We need a folding blade for a two-blade drone propeller that turns counter-clockwise, seen from above, and sweeps a 533 mm circle.

The blade swings on a 5 mm steel shoulder, parallel to the shaft and 23 mm from it. Between its washers there is 6 mm of height. A 7 mm post stands 14 mm from the pivot, toward the shaft; the root must turn past it. For transport one blade of the pair folds back 90 degrees and the other forward 90 degrees, so that they lie side by side; each blade must swing both ways. It swings out by itself on starting.

The pair lifts 31 N in hover at about 4,000 rpm and 50 N at the peak, near 5,000 rpm. Blades are replaced in the field, so any two must balance well. They meet spray, sun and the odd stalk. 80,000 a year.

Matching blades in such numbers call for injection moulding. PA6-GF30 is stiff and tolerates knocks. The tool parts on the camber line and fills from a small flat at the root's end. Blades are weighed and paired within 0.1 g. This does not make any two balance, as the brief asks: a dry spare is about 0.7 g lighter than a blade that has taken up 2% of moisture, which shakes the rotor with some 20 N at 5,000 rpm. Blades must be marked, packed and changed in pairs.

The root is a disc, 20 mm across and 6 mm thick, with a 5.2 mm hole. It clears the post by 0.5 mm. The blade weighs about 33 g with its centre 110 mm from the shaft, so it pulls with 1 kN at 5,000 rpm. Beside the hole, 14.8 × 6 mm carries that at 11 MPa. Lift of 25 N, acting about 177 mm from the pivot, adds some 50 MPa of bending.

The pitch is 178 mm. At 4,000 rpm that advances 11.9 m/s, above the roughly 7.5 m/s inflow in hover. The chord peaks at 51.5 mm, 66 mm from the pivot, and thickness falls to 1.6 mm at the tip. Root and aerofoil blend without a neck.

The model, in CadQuery:

```python
"""Propeller blade CCW."""

from math import pi, sqrt
import cadquery as cq

PROP_D = 533
PROP_PITCH = 178
BLADE_PIVOT = 23
ROOT_D = 20
ROOT_T = 6
SHOULDER_D = 5
BLADE_ROWS = [(3, 9, -9, 5.9, 0), (18, 10.5, -14, 5.7, 0.06), (32, 13, -24, 5.2, 0.36), (48, 16, -35, 4.6, 0.8), (66, 16.5, -35, 4.1, 1), (95, 15, -30, 3.6, 1),
              (125, 13.2, -25.7, 3.2, 1), (155, 11.3, -21.5, 2.8, 1), (185, 9.3, -17.4, 2.4, 1), (210, 7.5, -14, 2.1, 1), (230, 6, -11.3, 1.8, 1),
              (PROP_D / 2 - BLADE_PIVOT, 5, -9.5, 1.6, 1)]
BLADE_EDGE, BLADE_CAMBER, BLADE_KNOTS = 0.9, 0.06, [0, 0.06, 0.15, 0.32, 0.52, 0.76, 1]


def blade_line(row, hand, side):
    """Points from the leading to the trailing edge: side 1 is the back, -1 the face and 0 the camber line."""
    station, lead, trail, thick, share = row
    slope = share * PROP_PITCH / (2 * pi * (station + BLADE_PIVOT))
    points = []
    for f in (0, 0.04, 0.12, 0.3, 0.5, 0.75, 1):
        y = lead + (trail - lead) * f
        camber = 4 * BLADE_CAMBER * share * (lead - trail) * (f * (1 - f) - 0.2)
        half = BLADE_EDGE / 2 + (thick - BLADE_EDGE) * 1.3 * sqrt(f) * (1 - f)
        points.append(cq.Vector(station, hand * y, y * slope + camber + side * half))
    return points


def blade_section(row, hand):
    back, face = (blade_line(row, hand, side) for side in (1, -1))
    return cq.Wire.assembleEdges([
        cq.Edge.makeSpline(back, parameters=BLADE_KNOTS),
        cq.Edge.makeLine(back[-1], face[-1]),
        cq.Edge.makeSpline(face, parameters=BLADE_KNOTS),
        cq.Edge.makeLine(face[0], back[0]),
    ])


def make_blade_ccw():
    blade = cq.Workplane(obj=cq.Solid.makeLoft([blade_section(row, 1) for row in BLADE_ROWS]))
    root = (
        cq.Workplane("XZ")
        .polyline([(0, -ROOT_T / 2), (0.1 - ROOT_D / 2, -ROOT_T / 2), (-ROOT_D / 2, 0), (0.1 - ROOT_D / 2, ROOT_T / 2), (0, ROOT_T / 2)])
        .close()
        .revolve(360, (0, 0), (0, 1))
    )
    bore = cq.Workplane("XY").circle((SHOULDER_D + 0.2) / 2).extrude(ROOT_T, both=True)
    flat = cq.Workplane("YZ", origin=(0.25 - ROOT_D / 2, 0, 0)).rect(ROOT_D, 2 * ROOT_T).extrude(-ROOT_D)  # flat for the gate
    return blade.union(root).cut(bore).cut(flat)


result = make_blade_ccw()
```
